Needed: the bearing on which each digit of a prosthetic hand swings at its knuckle, 500 a year.

It passes through the digit's root, which is a fork 14 mm wide over two cheeks with 4 mm holes and a gap of 8.4 mm. A hardened gear wheel with a 4 mm bore lies in the gap. On the fingers the wheel turns by up to 50° against the fork, only after a knock.

- Inside runs a fixed, ground steel pivot of 2.98 mm; the digit swings up to 90° on it.
- Outside the root stand the housing's cheeks, 14.5 mm apart. The digit may float 0.1 mm between them, and a grip pushes it sideways.
- One cheek has a recess of 5.1 mm, 0.35 mm deep on fingers and 0.25 mm on the thumb.
- Radial load about 600 N at rest. Grease, some dust.
- It must hold the wheel in place before the pivot is fitted; on the fingers two springs of 24 N each push the wheel out of the fork.

One bush through both cheeks and the wheel does three jobs: it bears the digit, carries the wheel and keeps the root together on the bench. Phosphor bronze runs well on the hardened pivot with little grease. Over about 14 mm of bore, 600 N makes 600 / (3 × 14) = 14 MPa.

It is turned and reamed to 3.03 mm, which leaves 0.05 mm on the pivot. The first 2.95 mm, flange included, has a neck of 4.03 mm that presses into the recessed cheek. The press closes the bore there by about 0.02 mm, so that about 0.03 mm is left on the pivot, and the digit still turns freely. The rest is 3.97 mm, so it slides through the wheel and the far cheek.

The ends take the side push in place of the aluminium fork. A flange of 5 × 0.5 mm stands out of its recess at one end, and the plain end stands out at the other. With a length of 14.4 mm between cheeks 14.5 mm apart, the float is 0.1 mm.

CAD program (CadQuery, mm):

```python
"""Knuckle sleeve. One bush through both cheeks and the wheel, which it holds against the springs before the pivot comes; its neck is pressed into the first cheek."""

import cadquery as cq

CHEEK_GAP = 14.5
PIVOT_D = 3
PLAY = 0.03
BUSH_D = 4
PRESS = 0.03
BUSH_FLANGE = (5, 0.5)
BUSH_PROUD = 0.15
LEAD_IN = 0.3
PIN_LEAD_IN = 0.2
BORE_EDGE = 0.15
ROOT_WIDTH = 14
FORK_GAP = 8.4
THRUST_PROUD = (CHEEK_GAP - ROOT_WIDTH) / 2   # the sleeve bears on the cheek toward which a grip pushes the wheel: a finger's with its plain end, the thumb's with its flange
SLEEVE_LENGTH = ROOT_WIDTH + BUSH_PROUD + THRUST_PROUD   # 0.1 of end play


def spin(outline):
    """A solid of revolution about z from corners (diameter, z)."""
    return cq.Workplane("XZ").polyline([(d / 2, z) for d, z in outline]).close().revolve(360, (0, 0), (0, 1))


def bush_body(outside, pin, length):
    """A bush from the corners (diameter, z) of its outside, with a lead-in at its far end and at both ends of its bore"""
    bore, d = pin + PLAY, outside[-1][0]
    return spin([*outside, (d, length - PIN_LEAD_IN), (d - PIN_LEAD_IN, length), (bore + 2 * BORE_EDGE, length), (bore, length - BORE_EDGE), (bore, BORE_EDGE), (bore + 2 * BORE_EDGE, 0)])


def flanged(d):
    flange_d, height = BUSH_FLANGE
    return [(flange_d - 2 * BUSH_PROUD, 0), (flange_d, BUSH_PROUD), (flange_d, height), (d, height)]


neck = (ROOT_WIDTH - FORK_GAP) / 2 + BUSH_PROUD

result = bush_body([*flanged(BUSH_D + PRESS), (BUSH_D + PRESS, neck - LEAD_IN), (BUSH_D - PLAY, neck)], PIVOT_D, SLEEVE_LENGTH)
```
